- The left flank of a rover's body, between its two leg bays. It also carries the switch panel.
- Datum: the rover's middle (x, toward the rear), its centreline (y, outward) and the ground (z).
- It follows belly and deck: outer corners at x ±126, y 638 and x ±434, y 460, then straight on to x ±485.
- Frame plates: M5 threads at x ±477.5, z 277, 371, 465 and 558, in faces at y 458.
- The belly's underside is at z 265. An aluminium angle, 25 × 25 × 3 mm and 200 mm long, is welded inside the waist face at x ±100, z 268 to 293, and screwed to the belly.
- The deck panels rest at z 568. Their M4 screws lie 21 mm in from the outer face: at x −95, −30 and 95, and 50 and 306 mm along each slanting face from its waist corner.
- Switch panel: 86 × 196 mm, centred at x 0, z 414, M4 screws at ±35 and ±90. Nuts 31 mm across stand behind it, from z 334 to 492.
- Thrown stones, rain, a hand striking the stop button.
- One a year.

Five flat faces and a rim for the deck can all be one folded sheet, so the flank has no vertical seams. 5052-H32, 2 mm thick, folds without cracking at an inside radius of 2 mm.

Four upright bends of 30° give the outline. The three middle faces turn in at the top as 30 mm flanges, on which the deck rests; seven 5.4 mm holes in them take M4 clinch nuts. Flanges at an angle to each other would collide at the corners. Each stops 3 mm short, with a 5.5 mm high relief below it, and sealant fills the gap.

The ends lie flat on the frame plates, with four 5.5 mm holes each.

For the switches I cut one window of 56 × 176 mm instead of separate holes. It passes all the nuts, and the switch panel overlaps it by 15 mm at each side and 10 mm at top and bottom. The panel can be wired on the bench. Laid on dry, the panel would let rain through the lap to the live contacts behind it. So I bed it in a 3 mm bead of neutral-cure silicone, laid on the coated face round the window, inside the four screws; at its narrowest, between a corner of the window and a screw hole, the sheet leaves 6.5 mm for it. The screws' nuts are open at the back, so the threads get a dab of silicone too. To take the panel off again, the bead is cut with a thin blade and then laid anew.

Between the frame plates only the angle ties the lower edge to the belly. It is TIG welded in before the coat. The model still lacks this angle.

Powder coat protects the outside, and the lower edge is broken first.

The part in CadQuery (millimetres):

```python
"""Left skirt. With the window for the switch plate. Drawn turned half round about z: x runs to the front here, against the brief's x, and y outward."""

from math import atan2, cos, degrees, radians, sin, tan
import cadquery as cq

LEG_X = 550
DECK_Z = 570
BELLY_Z = 265
SHEET = 2
SIDE_Y, WAIST_X, WAIST_Y, FLARE_X = 460, 126, 638, 434
SKIRT_FLANGE = 30
SIDE_SCREW_Z = (277, 371, 465, 558)
FLANGE_SCREW_IN, WAIST_SCREW_X, FLARE_SCREW_AT = 21, (-95, -30, 95), (50, 306)
SWITCH_Z = 414
SWITCH_SCREWS = [(x, SWITCH_Z + z) for x in (-35, 35) for z in (-90, 90)]
BAY = 130
PLATE_T = 15
BAY_IN = LEG_X - BAY / 2
INNER_X = BAY_IN - PLATE_T / 2
FRAME_Y = SIDE_Y - SHEET
FRAME_TOP = DECK_Z - SHEET
CLEAR = {3: 3.4, 4: 4.5, 5: 5.5, 6: 6.6, 8: 9, 10: 11, 12: 13}
CLINCH = {3: (4.2, 6.3, 1.5), 4: (5.4, 7.9, 2), 5: (6.4, 8.7, 2), 6: (8.7, 11, 4)}  # shank, body, height
Z = cq.Vector(0, 0, 1)
BOTH = (-1, 1)


def polar(radius, angle):
    return radius * cos(radians(angle)), radius * sin(radians(angle))


FLARE = degrees(atan2(WAIST_Y - SIDE_Y, FLARE_X - WAIST_X))


def on_flare(side, along, inward):
    """A point of the slanting facet, measured from the waist's corner."""
    u, v = polar(1, -FLARE)
    return side * (WAIST_X + along * u + inward * v), WAIST_Y + along * v - inward * u


FLANGE_SCREWS = [(x, WAIST_Y - FLANGE_SCREW_IN) for x in WAIST_SCREW_X] + [on_flare(side, along, FLANGE_SCREW_IN) for side in BOTH for along in FLARE_SCREW_AT]
RELIEF = 2 * SHEET + 1.5  # the skirt's flanges are cut free at the corners


def bends(body, *ys):
    """The upright edges of the skirt's bends that stand at these y."""
    return body.edges("|Z").filter(
        lambda e: abs(e.Center().x) < FLARE_X + 1 and any(abs(e.Center().y - y) < 0.01 for y in ys)
    )


def skirt_body(hand):
    """Five facets, and a flange on top of the middle three; hand -1 turns the screws' pattern round."""
    relief = FRAME_TOP - RELIEF
    line = [(BAY_IN, SIDE_Y), (FLARE_X, SIDE_Y), (WAIST_X, WAIST_Y), (-WAIST_X, WAIST_Y), (-FLARE_X, SIDE_Y), (-BAY_IN, SIDE_Y)]
    shift = SHEET * tan(radians(FLARE / 2))
    back = [
        (-BAY_IN, FRAME_Y),
        (-FLARE_X + shift, FRAME_Y),
        (-WAIST_X + shift, WAIST_Y - SHEET),
        (WAIST_X - shift, WAIST_Y - SHEET),
        (FLARE_X - shift, FRAME_Y),
        (BAY_IN, FRAME_Y),
    ]
    body = cq.Workplane("XY", origin=(0, 0, BELLY_Z)).polyline(line + back).close().extrude(relief - BELLY_Z)
    # the inside radius of a bend is the sheet's thickness
    body = bends(body, SIDE_Y, WAIST_Y - SHEET).fillet(SHEET)
    body = bends(body, FRAME_Y, WAIST_Y).fillet(2 * SHEET)

    for start, end in zip(line[1:4], line[2:5]):
        run = cq.Vector(*end) - cq.Vector(*start)
        facet = cq.Plane(origin=(*start, 0), xDir=Z.cross(run), normal=run)
        fold = (
            cq.Workplane(facet)
            .workplane(offset=3)
            .moveTo(8, FRAME_TOP)
            .lineTo(2 * SHEET, FRAME_TOP)
            .tangentArcPoint((-2 * SHEET, -2 * SHEET))
            .lineTo(0, relief)
            .lineTo(SHEET, relief)
            .lineTo(SHEET, FRAME_TOP - 2 * SHEET)
            .tangentArcPoint((SHEET, SHEET))
            .lineTo(8, FRAME_TOP - SHEET)
            .close()
            .extrude(run.Length - 6)
        )
        top = cq.Plane(origin=(*start, FRAME_TOP), xDir=run, normal=Z)
        flange = (
            cq.Workplane(top)
            .polyline([(3, 8), (run.Length - 3, 8), (run.Length - 12, SKIRT_FLANGE), (12, SKIRT_FLANGE)])
            .close()
            .extrude(-SHEET)
        )
        body = body.union(fold).union(flange)

    for side in BOTH:
        end_strip = cq.Workplane("XY", origin=(side * (FLARE_X + 3 + BAY_IN) / 2, SIDE_Y - SHEET / 2, relief)).box(
            BAY_IN - FLARE_X - 3, SHEET, RELIEF, centered=(True, True, False)
        )
        body = body.union(end_strip)

    side_holes = (
        cq.Workplane("XZ", origin=(0, SIDE_Y, 0))
        .pushPoints([(side * INNER_X, z) for side in BOTH for z in SIDE_SCREW_Z])
        .circle(CLEAR[5] / 2)
        .extrude(SHEET)
    )
    flange_holes = (
        cq.Workplane("XY", origin=(0, 0, FRAME_TOP))
        .pushPoints([(hand * x, y) for x, y in FLANGE_SCREWS])
        .circle(CLINCH[4][0] / 2)
        .extrude(-SHEET)
    )
    return body.cut(side_holes).cut(flange_holes)


waist = cq.Workplane("XZ", origin=(0, WAIST_Y, 0))
window = waist.center(0, SWITCH_Z).rect(56, 176).extrude(SHEET).edges("|Y").fillet(6)  # the switch plate is bedded in silicone round it
switch_holes = waist.pushPoints(SWITCH_SCREWS).circle(CLINCH[4][0] / 2).extrude(SHEET)

result = skirt_body(-1).cut(window).cut(switch_holes)
```
